Dust must be kept out of an oil-filled ball joint on a shaker table. The datum is the ball's centre, positive along the strut.

- Wide end: a cylinder 164 mm across on the joint's housing, from −50 to −24 mm, held by a 13 mm band clamp.
- Narrow end: a groove 80.5 mm across on the strut, from 245 to 274 mm, also clamped.
- Between them the joint is 148 mm across up to 36 mm, and the strut 82.5 mm.
- The strut swings 20° each way in any direction, continuously.
- For service the boot is released and slid back 400 mm along the strut.
- Mineral oil may weep onto the inside.
- 48 pieces a year.

At 20° the narrow end, 262 mm from the ball, moves 262 × sin 20° = 90 mm sideways. A plain cone would have to stretch by about 25 mm on one side and would buckle on the other, so the boot gets four crests that unfold on one side and close on the other.

It is moulded in NBR, which stands mineral oil. The wall is an even 2.5 mm, with 5 mm bends so that no fold creases sharply. Being rubber, the folds can be stretched off the mould's core.

The first part stays wide, 156 mm inside or more, and clears the 148 mm joint. With their bends rounded, the valleys keep at least 109 mm inside, about 13 mm off the strut all round, so the boot also slides back along it.

Two 3 mm beads on the wide cuff keep the band clamp in place. The neck is plain and 24 mm wide, because its groove already holds it.

The part in CadQuery (millimetres):

```python
"""Boot."""

import math

import cadquery as cq

CUFF_R = 82
TUBE_R = 41.25
NECK_BORE_R, NECK_LENGTH = TUBE_R - 1, 24  # a boot's neck lies in a groove
BOOT_WALL, BOOT_BEND = 2.5, 5
BOOT_LINE = [(CUFF_R, -46), (CUFF_R, -22), (78, 30), (79, 62), (88, 92), (54, 111), (94, 139), (49, 160), (90, 184), (53, 203), (68, 223), (NECK_BORE_R, 250), (NECK_BORE_R, 250 + NECK_LENGTH)]
BAND_WIDTH = 13
BEAD = 3
BOOT_BAND = -35
BOTH = (1, -1)


def strip(points, bend, thick, plane="XY"):
    """A band of even thickness about a line with rounded corners."""
    points = [cq.Vector(*p) for p in points]

    def aside(a, b):
        """The step from the line a-b to the edge on its left."""
        along = (b - a).normalized()
        return cq.Vector(-along.y, along.x) * (thick / 2)

    start = points[0] - aside(points[0], points[1])
    band = cq.Workplane(plane).moveTo(start.x, start.y)
    for line in (points, points[::-1]):  # up one side and back down the other
        first = line[0] + aside(line[0], line[1])
        band = band.lineTo(first.x, first.y)
        for a, b, c in zip(line, line[1:], line[2:]):
            u, v = (b - a).normalized(), (c - b).normalized()
            setback = bend * math.tan(u.getAngle(v) / 2)
            p = b - u * setback + aside(a, b)
            q = b + v * setback + aside(b, c)
            band = band.lineTo(p.x, p.y).tangentArcPoint((q.x, q.y), relative=False)
        last = line[-1] + aside(line[-2], line[-1])
        band = band.lineTo(last.x, last.y)
    return band.close()


def boot_wall(line):
    """The wall of a boot whose inside follows the line."""
    return strip([(r + BOOT_WALL / 2, z) for r, z in line], BOOT_BEND, BOOT_WALL, "XZ")


def beads(r, z, sides):
    """Beads on a cuff, which keep its clamp at z."""
    return (
        cq.Workplane("XZ")
        .pushPoints([(r + BOOT_WALL, z + side * (BAND_WIDTH + BEAD + 0.2) / 2) for side in sides])
        .rect(BEAD, BEAD)
    )


boot = boot_wall(BOOT_LINE).revolve(360, (0, 0, 0), (0, 1, 0))
boot = boot.union(beads(CUFF_R, BOOT_BAND, BOTH).revolve(360, (0, 0, 0), (0, 1, 0)))

result = boot
```
